- Joins a sheet-steel oven door to its hinge pin, at the door's top or bottom edge. 600 needed a year.
- Datum: the hinge axis, which lies in the door's side face; x along the shut door, y away from the cabinet.
- Door edge: a flange, flat from y = -18 to 22.5 and rounded from there to 27.5, with M6 threads at (45, 10) and (175, 10).
- Pivot: a flanged bronze bush, 12 mm outside, 6 mm long below its flange.
- An 8 mm stop pin on the cabinet has its centre 22.4 mm from the axis. At 135 degrees of swing its near side touches a line that stood at 75 degrees when the door was shut, 22 mm out.
- Worst load: 31 Nm about the axis, against that pin.
- The door's distance from the cabinet must be adjustable by 1 mm either way, to seat a window.

This is a lever loaded in its own plane, so a flat plate on edge is the stiff shape. It is 304, 6 mm thick to hold the bush over its full length, laser cut, with the bush's 12 mm seat finished by drilling and reaming.

A 10 mm radius round the pivot leaves 4 mm of metal outside the bush. From there the leaf runs 190 mm along the door, 35 mm wide, which spreads the two bolts 130 mm apart. At the first slot the moment gives about 28 MPa.

The end near the pivot is cut as a heel at 75 degrees. It meets the stop pin 22 mm out, where the edge is still straight, with 31,300 / 22 = 1.4 kN. The bolt slots are 9 x 6.6 mm, long in y: an M6 bolt can move 1.5 mm either way to set the window's seating.

The model, in FreeCAD:

```python
"""Hinge leaf."""

import FreeCAD as App
import Part
from FreeCAD import Vector
from math import cos, radians, sin, tan

KNUCKLE_R, LEAF_L, LEAF_W, LEAF_T, HEEL = 10, 190, 25, 6, 75
HINGE_SLOT, LEAF_SLOTS = (9, 6.6), [(45, 10), (175, 10)]
BUSH_D = 12
bored = True


def slot(x, y):
    length, width = HINGE_SLOT
    r = width / 2
    h = (length - width) / 2
    a, b = Vector(x + r, y + h, 0), Vector(x - r, y + h, 0)
    c, d = Vector(x - r, y - h, 0), Vector(x + r, y - h, 0)
    wire = Part.Wire([
        Part.Arc(a, Vector(x, y + h + r, 0), b).toShape(),
        Part.makeLine(b, c),
        Part.Arc(c, Vector(x, y - h - r, 0), d).toShape(),
        Part.makeLine(d, a),
    ])
    return Part.Face(wire).extrude(Vector(0, 0, LEAF_T))


# The knuckle runs from the sloping heel round to the long lower edge
heel = radians(HEEL)
start = Vector(KNUCKLE_R * cos(heel), KNUCKLE_R * sin(heel), 0)
end = Vector(0, -KNUCKLE_R, 0)
knuckle = Part.Arc(start, Vector(-KNUCKLE_R, 0, 0), end).toShape()
sides = Part.makePolygon([
    end,
    Vector(LEAF_L, -KNUCKLE_R, 0),
    Vector(LEAF_L, LEAF_W, 0),
    Vector(LEAF_W / tan(heel), LEAF_W, 0),
    start,
])
outline = Part.Wire([knuckle] + sides.Edges)
leaf = Part.Face(outline).extrude(Vector(0, 0, LEAF_T))

# Upright edges at the far end and at the top of the heel
corners = [
    e for e in leaf.Edges
    if abs(e.CenterOfMass.z - LEAF_T / 2) < 1e-4
    and (e.CenterOfMass.x > LEAF_L - 1e-4 or e.CenterOfMass.y > LEAF_W - 1e-4)
]
leaf = leaf.makeFillet(3, corners)

for x, y in LEAF_SLOTS:
    leaf = leaf.cut(slot(x, y))
if bored:
    leaf = leaf.cut(Part.makeCylinder(BUSH_D / 2, LEAF_T))

result = leaf
Part.show(result)
```
